- Steering pin that joins a wheel unit to a dolly's leg and turns with the wheels. 160 a year.
- Heights are from a common datum; the tyres stand at 190.
- Wheel carrier: 25 mm bore from 348 to its top at 400, with an 8 mm cross pin at 362.
- Leg: underside at 425. Lower bearing, 25 mm bore, 425 to 437. Upper bearing, 20 mm bore, 493 to 500.
- Belt pulley, 455 to 470, running free on a 23 mm seat.
- Locking sleeve, 20 mm bore, 470.2 to 493, driven by a 6 x 6 x 20 key.
- M20 x 1.5 nut from 500 to 521. Above it, a steering handle with a 10.2 mm slot.
- A 12 mm clutch rod slides 7 mm down inside the pin. Engaged, its 6 mm dog is at 458, reaching out both sides, and its M5 knob at 415.5, on one side.
- Worst load: 1 kN sideways at the tyre's foot.

Everything is stacked on one axis, so the pin is turned, with diameters that step down from a 36 mm collar. The lower bearing, pulley, sleeve and upper bearing all go on from above, and the nut clamps sleeve and upper bearing against the 23 mm shoulder. The pulley stays free, with 0.2 mm of float.

The collar fills the gap between carrier and leg, less 1 mm, and passes the wheel load to the lower bearing's inner ring. Below it the shank is 24.96 mm, a slip fit, so that it can be turned into line for the cross pin.

The clutch bore is 12.1 mm and stops before the pin narrows to 20 mm. Slots for dog and knob allow the 7 mm stroke.

The dog slot is the weak point. The knock gives 241 N m at the lower bearing and 153 N m where the 23 mm seat begins. With a section modulus of about 670 mm³ left there, that is 230 MPa. Mild steel would be at its yield point, hence 42CrMo4, blackened. Two flats leave a 10 mm tang for the handle.

CAD program (FreeCAD, mm):

```python
"""Kingpin. A slip fit in the wheel carrier, so that it turns into line for the spring pin. The clutch rod slides in its bore."""

import math
import FreeCAD as App
import Part
from FreeCAD import Vector

PITCH = {3: 0.5, 4: 0.7, 5: 0.8, 6: 1, 8: 1.25, 10: 1.5, 12: 1.5, 16: 1.5, 20: 1.5}  # from M12 on, fine threads
CLEARANCE = {3: 3.4, 4: 4.5, 5: 5.5, 6: 6.6, 8: 9, 10: 11}
LEAD_IN = 0.5
PRESS = 0.02
LEG_Z = 425
LEG_H = 75
LEG_TOP = LEG_Z + LEG_H
SOCKET_NUT = 20
KINGPIN_D = 20
PULLEY_Z, PULLEY_H = 455, 15
PULLEY_SEAT = 23
PULLEY_FLOAT = 0.2
SLEEVE_Z = PULLEY_Z + PULLEY_H + PULLEY_FLOAT
CLUTCH_D, CLUTCH_Z, CLUTCH_L, CLUTCH_TRAVEL = 12, 398, 67, 7  # a sliding dog in each kingpin; heights with it engaged
DOG_D = 6
DOG_Z = 458
CLUTCH_KNOB_Z = 415.5
COLLAR_R = 18  # of the kingpin, between wheel carrier and leg
KEY_W = 6
KEY_L = 20
KEY_Z = 481.5
KEY_DEPTH = 3.5
TANG_D, TANG_W, TANG_TOP = 16, 10, 538
CARRIER_TOP = 400
CROSS_PIN_Z = 362
KINGPIN_LOW = 350
ROD_Z = LEG_TOP + 1 + SOCKET_NUT


def lathe(*corners):
    """Revolves the half section through (r, z) about Z."""
    points = [Vector(r, 0, z) for r, z in corners]
    face = Part.Face(Part.makePolygon(points + points[:1]))
    return face.revolve(Vector(0, 0, 0), Vector(0, 0, 1), 360)


def steps(z, *rows, edge=LEAD_IN):
    """The outer corners of a stepped shaft from z upward: rows of (diameter, length), outside edges chamfered."""
    corners = []
    for k, (d, length) in enumerate(rows):
        below, above = rows[k - 1][0] if k else 0, rows[k + 1][0] if k + 1 < len(rows) else 0
        r, top = d / 2, z + length
        if d - below > 2.2 * edge and length > 2.2 * edge:
            corners += [(r - edge, z), (r, z + edge)]
        else:
            corners.append((r, z))
        if d - above > 2.2 * edge and length > 2.2 * edge:
            corners += [(r, top - edge), (r - edge, top)]
        else:
            corners.append((r, top))
        z = top
    return corners


def shaft(z, *rows):
    corners = steps(z, *rows)
    return lathe((0, z), *corners, (0, corners[-1][1]))


def relief(m):
    """The undercut between an outside thread and its shoulder."""
    return m - 1.6 * PITCH[m], 2 * PITCH[m]


def pointed(d, depth, z):
    """A blind hole from z upward that ends in the drill's point."""
    return lathe((0, z), (d / 2, z), (d / 2, z + depth), (0, z + depth + d / 2 * math.tan(math.radians(20))))


def key_slot(width, length, x, z, depth):
    """A round-ended slot along Z, from x outward."""
    r = width / 2
    low, high = z - length / 2 + r, z + length / 2 - r
    a, b = Vector(x, r, low), Vector(x, r, high)
    c, d = Vector(x, -r, high), Vector(x, -r, low)
    wire = Part.Wire([
        Part.LineSegment(a, b).toShape(),
        Part.Arc(b, Vector(x, 0, high + r), c).toShape(),
        Part.LineSegment(c, d).toShape(),
        Part.Arc(d, Vector(x, 0, low - r), a).toShape(),
    ])
    return Part.Face(wire).extrude(Vector(depth, 0, 0))


CLUTCH_BORE_L = CLUTCH_Z + CLUTCH_L + 2 - KINGPIN_LOW

thread = SOCKET_NUT + 1 - relief(KINGPIN_D)[1]
part = shaft(KINGPIN_LOW, (25 - 2 * PRESS, CARRIER_TOP - KINGPIN_LOW), (2 * COLLAR_R, LEG_Z - 1 - CARRIER_TOP), (31, 1), (25 + PRESS / 2, PULLEY_Z - LEG_Z), (PULLEY_SEAT, SLEEVE_Z - PULLEY_Z),
             (KINGPIN_D, LEG_TOP - 1 - SLEEVE_Z), relief(KINGPIN_D), (KINGPIN_D, thread), (TANG_D, TANG_TOP - LEG_TOP - SOCKET_NUT))
for x in (-TANG_W / 2 - 10, TANG_W / 2):
    part = part.cut(Part.makeBox(10, 20, TANG_TOP - ROD_Z, Vector(x, -10, ROD_Z)))
key = key_slot(KEY_W, KEY_L, KINGPIN_D / 2 - KEY_DEPTH, KEY_Z, KEY_W)
part = part.cut(key.rotated(Vector(0, 0, 0), Vector(0, 0, 1), 90))
part = part.cut(pointed(CLUTCH_D + 0.1, CLUTCH_BORE_L, KINGPIN_LOW))
part = part.cut(key_slot(DOG_D + 0.1, DOG_D + CLUTCH_TRAVEL, -COLLAR_R, DOG_Z - CLUTCH_TRAVEL / 2, 2 * COLLAR_R))
part = part.cut(key_slot(CLEARANCE[5], CLEARANCE[5] + CLUTCH_TRAVEL, -COLLAR_R, CLUTCH_KNOB_Z - CLUTCH_TRAVEL / 2, COLLAR_R))
part = part.cut(Part.makeCylinder(4, 30, Vector(0, -15, CROSS_PIN_Z), Vector(0, 1, 0)))
part = part.cut(Part.makeCone(0, 2, 2, Vector(0, 0, TANG_TOP - 2)))  # the tailstock's centre

result = part
Part.show(result)
```
